- The top and nose of the cover over a loader's arm, lift motor and valves. Side walls are welded to it.
- Datum: x runs out along the arm from the carriage plate's column side, y from the arm's middle, positive to the right as one looks out along it, height from the arm's underside.
- Arm: ends at x = 2,018. Three pads with M5 threads stand on it at x = 754, 1,304 and 1,854, tops at 150.
- Carriage plate: 20 thick, top edge at 200, M5 threads in it at y = 0 and -180.
- Lift motor: to x = 450, from y = -89 to -219, under the height of 200.
- Limit switch: 30 wide, on the plate's top edge at y = 38.
- Side walls: 1.5 mm sheet, 200 over their outsides; round the motor a wall reaches y = -226.5 and x = 489, with a corner of 50 mm outside radius. The wall at y = 100 starts at x = 20, in front of the carriage plate.
- It must lift straight off. Metal dust, knocks, hands.
- 100 a year.

One strip of 1.5 mm DC01 covers the arm from carriage to nose, which avoids a seam across the top where dust would enter.

It rests at two heights: 200 on the carriage plate and 150 on the arm's pads. A 17° ramp joins them and starts down at x = 515, beyond the motor. At the tip the strip turns down to form the nose, rolled to a 45 mm outside radius so that it has no sharp corner to strike.

The strip is 197 mm wide, so the two walls bring it to 200. Beside the high part a lid, cut in the same blank, reaches out over the motor, with one rounded corner.

Five 5.5 mm holes take the screws from above. A notch 34 mm wide clears the limit switch, so the cover lifts straight off. The two free ends are brushed; the long edges disappear in welds, except for 20 mm over the carriage plate at y = 98.5. That piece and the notch's edges would stay sharp where hands reach, so they are brushed by 0.25 mm too, on both faces.

The part in FreeCAD (millimetres):

```python
"""Cover roof.

Here x = 0 is the column's axis, z = 0 is the floor, and the arm runs toward -x.
The brief's x is -146 - x, its height is z - 1496, and its y is the same.
"""

import FreeCAD as App
import Part
from FreeCAD import Vector
from math import radians, sqrt, tan

CLEAR = {4: 4.5, 5: 5.5, 6: 6.6, 8: 9, 10: 11, 12: 13.5, 14: 15.5, 16: 17.5}
BRUSHED_EDGE = 0.25
SHEET_T = 1.5
COLUMN_X = 200
PAD_T = 10
PAD_FACE = -COLUMN_X / 2 - PAD_T
BLOCK_H = 36
ARM_Z = 1496
CARRIAGE_T = 20
CARRIAGE_H = 200
CARRIAGE_NEAR = -225
CARRIAGE_BACK = PAD_FACE - BLOCK_H
CARRIAGE_TOP = ARM_Z + CARRIAGE_H
SWITCH_Y = 38
SWITCH_W = 30
ARM_H = 140
COVER_PAD_T = 10
COVER_PAD_XS = (-900, -1450, -2000)
COVER_W, COVER_NOSE, COVER_NOSE_R, COVER_HEM = 200, -2190, 45, 1517
RAMP_X, RAMP_ANGLE, HOUSING_X, HOUSING_R = -825, 17, -635, 50
COVER_LOW = ARM_Z + ARM_H + COVER_PAD_T + SHEET_T
COVER_HIGH = CARRIAGE_TOP + SHEET_T
RAMP_END = RAMP_X + (COVER_HIGH - COVER_LOW) / tan(radians(RAMP_ANGLE))
COVER_SCREW_YS = (-180, 0)

CARRIAGE_MID = CARRIAGE_BACK - CARRIAGE_T / 2
ROOF_LINE = [(COVER_NOSE, COVER_HEM), (COVER_NOSE, COVER_LOW), (RAMP_X, COVER_LOW), (RAMP_END, COVER_HIGH), (CARRIAGE_BACK, COVER_HIGH)]
ROOF_RADII = [COVER_NOSE_R - SHEET_T, SHEET_T, SHEET_T]
ROOF_HOLES = [(x, 0) for x in COVER_PAD_XS] + [(CARRIAGE_MID, y) for y in COVER_SCREW_YS]


def fold_edges(line, radii, t, y, depth):
    """The lines and arcs of a bent sheet's section, at a depth under the face that its line follows."""
    corners = [Vector(x, y, z) for x, z in line]
    ways = [(b - a).normalize() for a, b in zip(corners, corners[1:])]
    right = [Vector(w.z, 0, -w.x) for w in ways]
    start, edges = corners[0] + right[0] * depth, []
    for k, r in enumerate(radii):
        inward = ways[k].cross(ways[k + 1]).y > 0
        radius = r + t if inward else r
        turn = ways[k].getAngle(ways[k + 1])
        back = radius * tan(turn / 2)
        a = corners[k + 1] - ways[k] * back + right[k] * depth
        b = corners[k + 1] + ways[k + 1] * back + right[k + 1] * depth
        outward = (ways[k] - ways[k + 1]).normalize()
        mid = (a + b) * 0.5 + outward * ((b - a).Length / 2 * tan(turn / 4))
        edges += [Part.LineSegment(start, a).toShape(), Part.Arc(a, mid, b).toShape()]
        start = b
    return edges + [Part.LineSegment(start, corners[-1] + right[-1] * depth).toShape()]


def fold_section(line, radii, t, y):
    face, back = fold_edges(line, radii, t, y, 0), fold_edges(line, radii, t, y, t)
    first = Part.makeLine(back[0].Vertexes[0].Point, face[0].Vertexes[0].Point)
    last = Part.makeLine(face[-1].Vertexes[-1].Point, back[-1].Vertexes[-1].Point)
    return Part.Face(Part.Wire(face + [last] + back[::-1] + [first]))


def near(a, b):
    return abs(a - b) < 0.01


brushed = True

inner = COVER_W / 2 - SHEET_T
roof = fold_section(ROOF_LINE, ROOF_RADII, SHEET_T, -inner).extrude(Vector(0, 2 * inner, 0))

# over the lift motor
lid_x = HOUSING_X + SHEET_T
lid = Part.makeBox(CARRIAGE_BACK - lid_x, -inner - CARRIAGE_NEAR, SHEET_T, Vector(lid_x, CARRIAGE_NEAR, CARRIAGE_TOP))
corner = [e for e in lid.Edges if near(e.CenterOfMass.x, lid_x) and near(e.CenterOfMass.y, CARRIAGE_NEAR)]
lid = lid.makeFillet(HOUSING_R - SHEET_T, corner)
roof = roof.fuse(lid).removeSplitter()

# lifts off past the limit switch
notch_l, notch_w = CARRIAGE_T + 2, SWITCH_W + 4
notch_x = CARRIAGE_BACK - notch_l
roof = roof.cut(Part.makeBox(2 * notch_l, notch_w, SHEET_T, Vector(notch_x, SWITCH_Y - notch_w / 2, CARRIAGE_TOP)))

if brushed:  # its two free ends and the notch; its sides lie in the welds, but for 20 mm over the carriage plate
    straight = [e for e in roof.Edges if isinstance(e.Curve, Part.Line)]
    across = [e for e in straight if abs(e.Curve.Direction.y) > 0.999]
    along = [e for e in straight if abs(e.Curve.Direction.x) > 0.999]
    notch = [e for e in across if near(e.CenterOfMass.x, notch_x)]
    notch += [e for e in along if near(e.CenterOfMass.x, CARRIAGE_BACK - notch_l / 2)]
    ends = [e for e in across if near(e.CenterOfMass.z, COVER_HEM) or near(e.CenterOfMass.x, CARRIAGE_BACK)]
    roof = roof.makeChamfer(BRUSHED_EDGE, ends + notch)
    # those 20 mm: a square set on its corner takes off each edge
    side = BRUSHED_EDGE * sqrt(2)
    for z in (CARRIAGE_TOP, COVER_HIGH):
        square = Part.makeBox(CARRIAGE_T, side, side, Vector(0, -side / 2, -side / 2))
        square.Placement = App.Placement(Vector(CARRIAGE_BACK - CARRIAGE_T, inner, z), App.Rotation(Vector(1, 0, 0), 45))
        roof = roof.cut(square)

for x, y in ROOF_HOLES:
    roof = roof.cut(Part.makeCylinder(CLEAR[5] / 2, COVER_HIGH - COVER_HEM + 1, Vector(x, y, COVER_HEM)))

result = roof
Part.show(result)
```
